This frame joins the drive of a tiny linear servo to its circuit board. 50,000 a year; 0 to 40 °C, damp air.

Datum: board top, centre; x forward, y toward the motor, z up (mm).
- Screw: axis y −2.2, z 2.5; journals 0.96 rear, 1.46 front; thrust faces at x −6.925 and 8.325, 0.15 end play; up to 4.9 N either way.
- Motor: axis y 2.09, z 2.2; can 4.0, front face x 7.65; nose 2.5 x 0.55. Enters from behind, wearing a 2.36 pinion.
- Slider: centred on x 0.7, stopped at ±4.05; nut 2.8 long; feet at z 1.29, 1.3 to 1.9 either side of the screw. A contact 2.2 wide runs beneath it on the board.
- Sheet cover: 4.4 wide, roof underside z 4.2, wall notches 6.2 long at mid-length, up to z 1.35, tabs folded in at z 0.15 to 0.3.
- Board holes: 1.0 at (−5.5, −2.2), (6.9, −2.2), (1.4, 4.65), (5.4, 4.65), for 0.8 thread-forming screws that come from below and reach up to z 1.6; 0.7 at (−6.8, −4.25), (7.7, −0.3).

Two bearings, a motor seat and a guide must stay aligned, so I make them one moulding. Acetal slides well and hardly swells in damp air. Side cores form the bores; the two bearings and the hole for the motor's nose are then reamed in one jig.

The end walls are 1 mm thick, with bores of 1.0 and 1.5 mm that give the journals 0.04 mm of play. Their outer faces, 15.1 mm apart, leave the 0.15 mm end play.

The motor's cage has an outer diameter of 5.4 mm, is cut away beside the cover and is open toward the board. Its 3.96 mm bore springs onto the can. A 2.48 mm hole passes the pinion and then grips the nose.

Rails 1.25 mm high carry the slider's feet, and the 2.5 mm between them clears the contact. Their undersides stand 0.3 mm up, where the cover's tabs hook in, and keys fill its notches. Blocks at both ends of the channel, 1.6 mm high, stop the nut and hold two of the four screws. Two 0.6 mm pegs locate the board.

The model, in CadQuery:

```python
"""Frame. End walls, rails and motor cage in one moulding."""

import math
import cadquery as cq

SCREW_Y, SCREW_Z = -2.2, 2.5
MODULE, PINION_TEETH, GEAR_TEETH = 0.2, 9, 34
CENTRES = MODULE * (PINION_TEETH + GEAR_TEETH) / 2
CENTRES_DIP = 4  # the motor lies so many degrees below the screw
MOTOR_Y = SCREW_Y + CENTRES * math.cos(math.radians(CENTRES_DIP))
MOTOR_Z = SCREW_Z - CENTRES * math.sin(math.radians(CENTRES_DIP))
MID_X = 0.7  # middle of the channel and of the stroke
STROKE = 7.4
OVERTRAVEL = 0.35  # from each end of the commanded stroke to its hard stop
REACH = STROKE / 2 + OVERTRAVEL
COVER_T = 0.15
CHANNEL_L, CHANNEL_W, CHANNEL_H = 15.1, 4.4, 4.35
ROOF_Z = CHANNEL_H - COVER_T  # its underside, which lies on the end walls
END_WALL = 1
COVER_GAP = 0.1  # to the end walls, the posts, the keys and the cage
COVER_LIFT = 0.15  # its lower edges stay clear of the board's tracks
TONGUE_W = 2.9
NOTCH_L, NOTCH_H = 6.2, 1.35
TAB_R = 0.15
REAR_X, FRONT_X = MID_X - CHANNEL_L / 2, MID_X + CHANNEL_L / 2
DRAFT = 0.55
POST_PROUD, POST_R, EDGE_R = 0.1, 0.45, 0.15
RAIL_GAP = 2.5  # between the rails
RAILS_W = CHANNEL_W - 2 * COVER_T
RAIL_H = NOTCH_H - COVER_GAP
RAMP_W, RAMP_H = 0.15, 0.25  # leads the cover's walls past the rails
TAB_ROOM = COVER_LIFT + COVER_T  # under the rails
KEY_W = 0.8
STOP_W, STOP_H = 2, 1.6
REAR_BORE, FRONT_BORE = 1, 1.5  # reamed in one jig with the hole for the motor's nose
LEAD_IN, DRILL_POINT = 0.1, 118
FOOT_AT, FOOT_D, FOOT_H, FOOT_R = (-6.8, -4.25), 1, 0.6, 0.3
PEGS = [FOOT_AT, (7.7, -0.3)]
PEG_D = 0.6
PEG_L = 0.5
CAGE_X = 0.35
CAGE_D = 5.4
WINDOWS = [(1.3, 3.45), (4.35, 6.8)]  # from and to along X
RIB_W, FAR_WINDOW_W, WINDOW_R = 0.9, 1, 0.25
HOOP_END_Z = 3.6  # the hoops end above the motor's widest line, clear of the cover
CAGE_SLOT_W = 2.2  # the cage is open toward the board
CUP_T, CUP_R = 0.6, 0.25
CUP_HOLE_D = 2.48  # passes the pinion, and holds the motor's nose at the gears' centre distance
CAGE_BORE = 3.96  # without draft: the open hoops spring and grip the can
LUG_D, LUG_H, LUG_R = 1.6, 2.2, 0.75
LUG_SCREWS = [(1.4, 4.65), (5.4, 4.65)]
STOP_SCREWS = [(MID_X + side * 6.2, SCREW_Y) for side in (-1, 1)]
PILOT_D = 0.64
PILOT_DEPTH = 1.8
PILOTS = [(STOP_SCREWS, STOP_H), (LUG_SCREWS, PILOT_DEPTH)]  # right through the stop blocks, blind in the lugs
JOURNAL_X = FRONT_X - END_WALL
SLIDER_L = 2.8
MOTOR_X = FRONT_X - CUP_T


def across(x):
    """The plane across the servo at x: sketch x is Y, sketch y is Z."""
    return cq.Workplane("YZ", origin=(x, 0, 0))


def block(x, y, z):
    """A box, given from and to along X, Y and Z."""
    return cq.Workplane("XY", origin=(x[0], y[0], z[0])).box(x[1] - x[0], y[1] - y[0], z[1] - z[0], centered=False)


def motor_bore():
    """The motor's seat, with its lead-in, and the lead-in to the hole for its nose."""
    seat, nose = CAGE_BORE / 2, CUP_HOLE_D / 2
    return (
        cq.Workplane("XY", origin=(0, MOTOR_Y, MOTOR_Z))
        .polyline([(CAGE_X, 0), (MOTOR_X + LEAD_IN, 0), (MOTOR_X + LEAD_IN, nose), (MOTOR_X, nose + LEAD_IN), (MOTOR_X, seat),
                   (CAGE_X + 3 * LEAD_IN, seat), (CAGE_X, seat + LEAD_IN)])
        .close()
        .revolve(360, (0, 0, 0), (1, 0, 0))
    )


def pilot(depth):
    """The cored hole for a frame screw, with its lead-in."""
    r = PILOT_D / 2
    return (
        cq.Workplane("XZ")
        .polyline([(0, 0), (r + LEAD_IN, 0), (r, 2 * LEAD_IN), (r, depth), (0, depth)])
        .close()
        .revolve(360, (0, 0, 0), (0, 1, 0))
    )


cover_side = SCREW_Y + CHANNEL_W / 2 + COVER_GAP
key_l = NOTCH_L - 2 * COVER_GAP

# cage: a tube with rounded rims, and windows with rounded edges on both sides of its top rib
frame = (
    across(CAGE_X)
    .center(MOTOR_Y, MOTOR_Z)
    .circle(CAGE_D / 2)
    .extrude(FRONT_X - CAGE_X)
    .edges("%CIRCLE")
    .fillet(CUP_R)
)
window_z = MOTOR_Z + CAGE_D / 10
for window in WINDOWS:
    for y, width in ((MOTOR_Y - RIB_W / 2 - CAGE_D / 2, CAGE_D / 2), (MOTOR_Y + RIB_W / 2, FAR_WINDOW_W)):
        frame = frame.cut(block(window, (y, y + width), (window_z, window_z + CAGE_D / 2)).edges("|Z").fillet(WINDOW_R))
tube = max(frame.faces("%CYLINDER").vals(), key=lambda face: face.Area())
rims = [edge for rim in tube.innerWires() for edge in rim.Edges() if edge.Center().z > MOTOR_Z + CAGE_D / 8]
frame = frame.newObject(rims).fillet(EDGE_R)

# its flat sole, with a straight back wall as far as the front cup
frame = (
    frame.cut(block((CAGE_X - 1, FRONT_X + 1), (MOTOR_Y - CAGE_D, MOTOR_Y + CAGE_D), (-CAGE_D, 0)))
    .union(block((CAGE_X, FRONT_X), (MOTOR_Y - CAGE_D / 2, MOTOR_Y), (0, MOTOR_Z)))
    .union(block((CAGE_X, WINDOWS[-1][1]), (MOTOR_Y, MOTOR_Y + CAGE_D / 2), (0, MOTOR_Z)))
)

# two screw lugs behind the cage
lugs = cq.Workplane("XY").pushPoints(LUG_SCREWS).circle(LUG_D / 2).extrude(LUG_H).edges(">Z").fillet(LUG_R)
frame = frame.union(lugs)

# room for the cover's far wall, and the opening toward the board
frame = (
    frame.cut(block((CAGE_X, JOURNAL_X), (cover_side - CAGE_D, cover_side), (0, CAGE_D)))
    .cut(block((CAGE_X, JOURNAL_X), (MOTOR_Y - CAGE_D, MOTOR_Y), (RAIL_H, HOOP_END_Z)))
    .cut(block((CAGE_X, MOTOR_X), (MOTOR_Y - CAGE_SLOT_W / 2, MOTOR_Y + CAGE_SLOT_W / 2), (0, RAIL_H)))
    .cut(block((MID_X + key_l / 2, JOURNAL_X), (MOTOR_Y - CAGE_D, MOTOR_Y), (0, RAIL_H)))
)

# end walls, each with two rounded posts between which the cover's tongue lies
post_z = CHANNEL_H + POST_PROUD
top_w = CHANNEL_W - 2 * post_z * math.tan(math.radians(DRAFT))
tongue_room = block(
    (REAR_X, FRONT_X),
    (SCREW_Y - TONGUE_W / 2 - COVER_GAP, SCREW_Y + TONGUE_W / 2 + COVER_GAP),
    (ROOF_Z, ROOF_Z + CHANNEL_H),
)
for x, end in ((REAR_X, "<X"), (JOURNAL_X, ">X")):
    wall = (
        across(x)
        .center(SCREW_Y, 0)
        .polyline([(-CHANNEL_W / 2, 0), (CHANNEL_W / 2, 0), (top_w / 2, post_z), (-top_w / 2, post_z)])
        .close()
        .extrude(END_WALL)
        .edges("|X")
        .edges(">Z")
        .fillet(POST_R)
        .faces(end)
        .edges("not <Z")
        .fillet(EDGE_R)
        .cut(tongue_room)
    )
    frame = frame.union(wall)

# rails with a ramp above and room for the cover's tabs below, and the keys that fill its notches
rails = (
    across(MID_X)
    .center(SCREW_Y, 0)
    .polyline([
        (-RAILS_W / 2, TAB_ROOM),
        (RAILS_W / 2, TAB_ROOM),
        (RAILS_W / 2, RAIL_H - RAMP_H),
        (RAILS_W / 2 - RAMP_W, RAIL_H),
        (-RAILS_W / 2 + RAMP_W, RAIL_H),
        (-RAILS_W / 2, RAIL_H - RAMP_H),
    ])
    .close()
    .extrude(CHANNEL_L / 2 - END_WALL, both=True)
    .edges("|X")
    .edges("<Z")
    .fillet(TAB_R)
    .cut(block((REAR_X, FRONT_X), (SCREW_Y - RAIL_GAP / 2, SCREW_Y + RAIL_GAP / 2), (0, CHANNEL_H)))
)
middle = cq.Workplane("XY", origin=(MID_X, SCREW_Y, 0))
keys = middle.rarray(1, CHANNEL_W - KEY_W, 1, 2).rect(key_l, KEY_W).extrude(RAIL_H)
frame = (
    frame.union(rails)
    .union(keys)
    .union(block((CAGE_X, MID_X + key_l / 2), (cover_side - 2 * COVER_GAP, cover_side), (0, RAIL_H)))
)

# the blocks at both ends stop the slider and take two screws
stop_l = CHANNEL_L / 2 - END_WALL - REACH - SLIDER_L / 2
for width, height in ((RAIL_GAP, RAIL_H), (STOP_W, STOP_H)):
    stops = middle.rarray(CHANNEL_L - 2 * END_WALL - stop_l, 1, 2, 1).rect(stop_l, width).extrude(height)
    frame = frame.union(stops)

foot = cq.Workplane("XY").pushPoints([FOOT_AT]).circle(FOOT_D / 2).extrude(FOOT_H).edges(">Z").fillet(FOOT_R)
pegs = cq.Workplane("XY").pushPoints(PEGS).circle(PEG_D / 2).extrude(-PEG_L).edges("<Z").chamfer(LEAD_IN)
frame = frame.union(foot).union(pegs)

# bores; the screw comes in from the front
frame = (
    frame.cut(motor_bore())
    .copyWorkplane(across(FRONT_X))
    .pushPoints([(MOTOR_Y, MOTOR_Z)])
    .hole(CUP_HOLE_D, CUP_T)
)
for x, d, angle in ((FRONT_X, FRONT_BORE, 90), (REAR_X + END_WALL, REAR_BORE, DRILL_POINT)):
    frame = (
        frame.copyWorkplane(across(x))
        .pushPoints([(SCREW_Y, SCREW_Z)])
        .cskHole(d, d + 2 * LEAD_IN, angle, END_WALL)
    )
for places, depth in PILOTS:
    for x, y in places:
        frame = frame.cut(pilot(depth).translate((x, y, 0)))

result = frame
```
